Round the side of an etcher's RF electrode no plasma may burn, which an earthed surface prevents if it stands no more than 2 mm away. With the platen at its lowest, and counted from the chamber's floor, the electrode is 216 mm across from 105 to 129 mm, an alumina ring of 226 mm diameter rests on it at 129 mm, and the earthed base that must carry the screen is 219.9 mm across from 75 to 90 mm; below it hangs a bellows of 150 mm diameter, to be sheltered as far as possible, on a floor flange 180 mm across. The screen rides 80 mm up with the platen in a 360 mm bore, meets fluorine plasma, and bears only its own weight; we need 40 a year.

The 2 mm gap fixes the inside: 216 + 2 x 2 = 220 mm, which also slips over the 219.9 mm base. With a 3 mm wall the outside is 226 mm and ends flush under the alumina ring. The upper edge stops 1 mm below that ring, so the ring keeps resting on the electrode.

Downward the same tube runs on as a skirt to 5 mm above the floor, 123 mm long in all. It hides the whole bellows when the platen is down, and the upper half when it is up. The floor flange passes inside with 20 mm to spare.

It is a plain cylinder, so I turn it from 6061 tube in one chucking and part it off. Hard anodising protects it from the fluorine, but it also insulates, and the screen must be earthed. So the bore is masked and stays bare where it lies on the base, from 70 to 85 mm above the screen's lower edge. Four M4 button screws, a quarter turn apart, hold it to the base's rim and draw the bare metal onto it.

The model, in build123d:

```python
"""Platen shield, with the platen at its lowest; z counts from the chamber's underside, 25 mm below its floor."""

from typing import NamedTuple
from build123d import *

CUT = Mode.SUBTRACT
HERE = (Location(),)
WAY = {"+x": (1, 0, 0), "-x": (-1, 0, 0), "+y": (0, 1, 0), "-y": (0, -1, 0), "+z": (0, 0, 1), "-z": (0, 0, -1)}
ACROSS = {"+x": "+y", "-x": "-y", "+y": "-x", "-y": "+x", "+z": "+x", "-z": "+x"}


def point(along, spot, level):
    u, v = spot
    return {"x": (level, u, v), "y": (u, level, v), "z": (u, v, level)}[along[-1]]


def facing(at, way, turn=0):
    """A frame whose z looks along way; its y is up where way is level."""
    return Location(Plane(at, WAY[ACROSS[way]], WAY[way])) * Rot(0, 0, turn)


def middle(pair):
    return (pair[0] + pair[1]) / 2


def extent(pair):
    return pair[1] - pair[0]


class Screws(NamedTuple):
    """Like screws that go in along way; their heads bear at level, and they pass grip before the thread takes them."""

    kind: str
    d: float
    length: float
    grip: float
    way: str
    level: float
    spots: list
    sink: float = 0
    frames: tuple = HERE
    stuff: str = "Stainless"

    @property
    def name(self):
        return f"{self.stuff} {HEADS[self.kind]} screw M{self.d}x{self.length}"

    def seats(self, frames=None):
        back = {"+": "-", "-": "+"}[self.way[0]] + self.way[1]
        return [frame * facing(point(self.way, spot, self.level), back) for frame in frames or self.frames for spot in self.spots]


CAP, BUTTON, HEX = "ISO4762", "ISO7380", "ISO4017"
HEADS = {CAP: "cap", BUTTON: "button", HEX: "hexagon"}
CLEARANCE = {3: 3.4, 4: 4.5, 5: 5.5, 6: 6.6, 8: 9, 10: 11, 12: 13.5}
CAP_HEAD = {3: (5.5, 2.5), 4: (7, 3), 5: (8.5, 4), 6: (10, 5), 8: (13, 6), 10: (16, 8), 12: (18, 10)}  # across, key
CHAMBER_FLOOR = 25
PLATEN_D = 220
PLATEN_BASE_Z = (100, 115)
SHIELD_D = PLATEN_D + 6
ELECTRODE_STEP = 154
SHIELD_Z = CHAMBER_FLOOR + 5, ELECTRODE_STEP - 1
SHIELD_SCREW = Screws(BUTTON, 4, 8, 3, "-x", PLATEN_D / 2 + 3, [(0, middle(PLATEN_BASE_Z))], frames=tuple(Rot(0, 0, a) for a in (0, 90, 180, 270)))


def span(size):
    return sorted(size) if isinstance(size, (tuple, list)) else (-size, size)


def ring(inside, outside, z, mode=Mode.ADD):
    low, high = span(z)
    turned([(inside / 2, low), (outside / 2, low), (outside / 2, high), (inside / 2, high)], mode=mode)


def turned(profile, frame=Location(), mode=Mode.ADD):
    """A profile of (radius, z), revolved about the frame's z."""
    with BuildSketch(Plane(frame * Plane.XZ.location)) as outline:
        Polygon(*profile, align=None)
    revolve(outline.sketch.faces(), frame.z_axis, mode=mode)


def drilled(frames, d, z):
    with Locations(*[frame * Pos(0, 0, middle(z)) for frame in frames]):
        Cylinder(d / 2, extent(z), mode=CUT)


def clear(screws, frames=None):
    """Clearance holes, and counterbores where the heads are sunk."""
    drilled(screws.seats(frames), CLEARANCE[screws.d], (-screws.grip - 0.1, 0.1))
    if screws.sink:
        drilled(screws.seats(frames), CAP_HEAD[screws.d][0] + 1, (0, screws.sink))


with BuildPart() as shield:
    ring(PLATEN_D, SHIELD_D, SHIELD_Z)
    clear(SHIELD_SCREW)

result = shield.part
```
